- Two power leads, each 2.1 mm across, leave a motor's aluminium bracket here. They are to be sealed with liquid epoxy, poured from outside.
- Datum: the motor's axis, heights outward.
- Bracket: round outside, radius about 25.2 mm, with an 8 mm radial hole. Its inner wall is at 21.1 mm.
- Inside is the brush chamber, which no resin may enter.
- The leads come from inside, 3.2 mm apart, side by side round the motor.
- The next housing part begins 9.5 mm behind the hole's centre. Nothing may rise above 35 mm.
- Load: a 50 N tug, possibly on one lead alone.
- The leads carry up to 75 V. Dust and some oil outside.
- Make 10,000 a year.

Liquid resin needs a cup that is tight at the bottom, so the outlet is a small tub with a floor. It is moulded in flame-retardant PBT-GF30, which also insulates the leads from the bracket.

The tub is 20 x 9 mm and its underside is a saddle that fits the bracket's curve. A 7.75 mm nipple drops into the 8 mm hole and ends at 21.5 mm, inside the wall's thickness. Its floor is 1.5 mm thick, with a close hole for each lead. The holes widen downward, as the leads are threaded from inside.

Above the floor, a 5.8 mm bore opens into a well of 16.5 x 6.5 mm. Each lead runs through at least 5.5 mm of resin, so 50 N on one gives 50 / (π x 2.1 x 5.5) = 1.4 MPa at its surface. The nipple is loose in its hole, so the tub is glued to the bracket under its saddle, with an epoxy paste that doesn't run into the chamber. On that area of about 20 x 9 - π x 8² / 4 = 130 mm², 50 N straight outward gives 0.4 MPa. Both bonds are to be tested. A lip 0.4 mm high keeps the domed resin from running over.

CAD program (CadQuery, mm):

```python
"""Lead outlet. Its z points away from the motor's axis, which runs along its y."""

import math
import cadquery as cq

BODY_D = 51
REAR_Z = 66.5
MOULD_R = 0.4  # inside corners of the mouldings
DRAFT = 3  # degrees, on short cores and pockets
MOULD_DRAFT = 1  # degrees
REAR_DRAFT = 0.9
OUTLET = (20, 9)
OUTLET_Z = 87
OUTLET_TOP = 28.5
WELL = (16.5, 6.5, 1.7)
WELL_LIP = (0.7, 0.4)  # width, height
OUTLET_HOLE = 8
OUTLET_BORE = 5.8
OUTLET_FLOOR = 1.5  # with a close hole for each lead: it keeps the liquid resin out of the brush chamber
NIPPLE_TIP = 21.5
LEAD_D = 2.1
LEAD_X = 1.6


def tan(degrees):
    return math.tan(math.radians(degrees))


def rear_radius(z):
    """The tapered outside of the rear bracket."""
    return BODY_D / 2 - (z - REAR_Z) * tan(REAR_DRAFT)


def discs(places, diameter, z):
    """Equal circles at the height z."""
    return cq.Workplane("XY").workplane(offset=z).pushPoints(places).circle(diameter / 2)


OUTLET_SADDLE = rear_radius(OUTLET_Z - OUTLET[1] / 2)
WELL_TOP = OUTLET_TOP + WELL_LIP[1]
WELL_FLOOR = NIPPLE_TIP + OUTLET_FLOOR
LEAD_HOLES = [(-LEAD_X, 0), (LEAD_X, 0)]


def well():
    room = (
        cq.Workplane("XY")
        .workplane(offset=WELL_TOP)
        .slot2D(*WELL[:2])
        .extrude(-WELL[2] - WELL_LIP[1], taper=DRAFT)
        .faces("<Z")
        .edges()
        .fillet(MOULD_R / 2)
    )
    bore = discs([(0, 0)], OUTLET_BORE, OUTLET_TOP - 1).extrude(WELL_FLOOR + 1 - OUTLET_TOP, taper=MOULD_DRAFT)
    return room.union(bore)


block = (
    cq.Workplane("XY")
    .workplane(offset=OUTLET_TOP)
    .placeSketch(cq.Sketch().rect(*OUTLET).vertices().fillet(0.5))
    .extrude(-6, taper=-1.5)
)
lip = (
    cq.Workplane("XY")
    .workplane(offset=OUTLET_TOP)
    .slot2D(WELL[0] + 2 * WELL_LIP[0], WELL[1] + 2 * WELL_LIP[0])
    .extrude(WELL_LIP[1], taper=DRAFT)
)
saddle = cq.Workplane("XZ").circle(OUTLET_SADDLE).extrude(OUTLET[1], both=True)
nipple = discs([(0, 0)], OUTLET_HOLE - 0.25, NIPPLE_TIP).extrude(
    OUTLET_SADDLE + 0.5 - NIPPLE_TIP, taper=-MOULD_DRAFT
)
leads = discs(LEAD_HOLES, LEAD_D, WELL_FLOOR).extrude(-OUTLET_FLOOR, taper=-2 * DRAFT)  # the leads go in from below

result = block.union(lip).cut(saddle).union(nipple).cut(well()).cut(leads)
```
